A drone's satellite receiver stands on a thin mast over one arm, and this part joins that mast to the arm's metal socket. Heights are from the seat on the socket. The seat is a slot 10.05 mm wide and 0.8 mm deep with an M6 clearance hole; below it lie 1.9 mm of socket wall, a 4 mm saddle and a 3 mm nut. The plastic skin's 18 mm hole ends at 4.6 mm and is closed by a foam ring. The mast is a 5 x 3 mm carbon tube, and carries 43 g centred at 124 mm. A 2 mm cable comes down through it into the socket; inside the foot it runs in a nylon sleeve, 2.9 mm outside and 2.3 mm inside, that stands out 1 mm below the stud. The rotors shake the aircraft at 39 to 61 Hz and their blades at 78 to 123 Hz; the mast must not resonate there. One per aircraft, 120 a year, outdoors.

Resonance sets the height. Held only about 23 mm up, the tube would have 101 mm free. With a modulus of 120 GPa its stiffness is 3EI/L³ = 9.3 N/mm, and 43 g on that rings near 74 Hz, next to the blades' range. So the foot grows to 77.6 mm and grips the mast over 55 mm, which leaves 46 mm free. With the foot's own flexing I estimate 135 Hz, to be tested.

It is turned in one piece with its M6 stud. The stud is 10 mm long, for the 8.9 mm stack under the seat. A 3 mm cable way leaves only 9.6 mm² at the thread relief, hence 7075-T6.

The body is 12 mm thick, 3 mm clear of the skin all round, and tapers to 10 mm. Two milled flats, 10 mm across and 1 mm high, sit in the slot and stop it turning while the nut is tightened.

The model, in build123d:

```python
"""Mast foot. The solid's z = 0 is the seat; MAST_Z, FOOT_SEAT and FOOT_TOP are heights from the arm's axis, 22.4 below it."""

from build123d import *

SOCKET_R = 23.2
MAST_D = 5
MAST_Z = 45
FOOT_D = 12
FOOT_STUD = 10
FOOT_SEAT = SOCKET_R - 0.8
FOOT_FLATS = 10
FOOT_FLAT_H = 1
FOOT_TOP, FOOT_TIP_D = 100, 10  # the mast is bonded 55 deep, and its first mode, near 135 Hz, lies over the blades' 78 to 123
SIDES = (1, -1)
CUT = Mode.SUBTRACT


def outline(corners):
    """A flat shape through corners (x, y) or (x, y, radius)."""
    with BuildSketch(mode=Mode.PRIVATE) as shape:
        with BuildLine():
            Polyline(*[c[:2] for c in corners], close=True)
        make_face()
        for x, y, radius in (c for c in corners if len(c) == 3):
            fillet(shape.vertices().sort_by_distance((x, y, 0))[0], radius)
    return shape.sketch


def turned(corners, at=Location(), mode=Mode.ADD):
    """Revolves a half section of corners (r, z) about the z axis of a place."""
    revolve(at * (Plane.XZ * outline(corners)), Axis.Z.located(at), mode=mode)


def block(w, l, z0, z1, *places, r=0, mode=Mode.ADD):
    """A block w by l with upright corners of radius r, from z0 to z1 at each place."""
    shape = outline([(x, y, r) if r else (x, y) for x, y in four(w / 2, l / 2)])
    for p in places or [Location()]:
        extrude(p * Pos(0, 0, z0) * shape, z1 - z0, dir=way(p), mode=mode)


def four(x, y):
    return [(x, y), (-x, y), (-x, -y), (x, -y)]


def way(place, direction=(0, 0, 1)):
    return (place * Pos(direction)).position - place.position


LEAD_WAY_R, MAST_BORE_R, STUD_RELIEF = 1.5, MAST_D / 2 + 0.05, (2.3, 1.6)  # relief: radius and length
STUD = [(2.4, -FOOT_STUD), (3, 0.6 - FOOT_STUD), (3, -STUD_RELIEF[1]), (STUD_RELIEF[0], -STUD_RELIEF[1]), (STUD_RELIEF[0], 0), (FOOT_D / 2, 0)]
FOOT_H = FOOT_TOP - FOOT_SEAT
FOOT_OUTSIDE = [(FOOT_D / 2, MAST_Z - FOOT_SEAT), (FOOT_TIP_D / 2, FOOT_H - 0.8), (FOOT_TIP_D / 2 - 0.8, FOOT_H)]
FOOT_INSIDE = [(MAST_BORE_R, FOOT_H), (MAST_BORE_R, MAST_Z - FOOT_SEAT), (LEAD_WAY_R, MAST_Z - FOOT_SEAT), (LEAD_WAY_R, -FOOT_STUD)]


def foot_flats():
    block(FOOT_D, FOOT_D, 0, FOOT_FLAT_H, *[Pos(side * (FOOT_FLATS + FOOT_D) / 2, 0) for side in SIDES], mode=CUT)


with BuildPart() as p:
    turned(STUD + FOOT_OUTSIDE + FOOT_INSIDE, Rot(0, 0, 90))
    foot_flats()

result = p.part
```
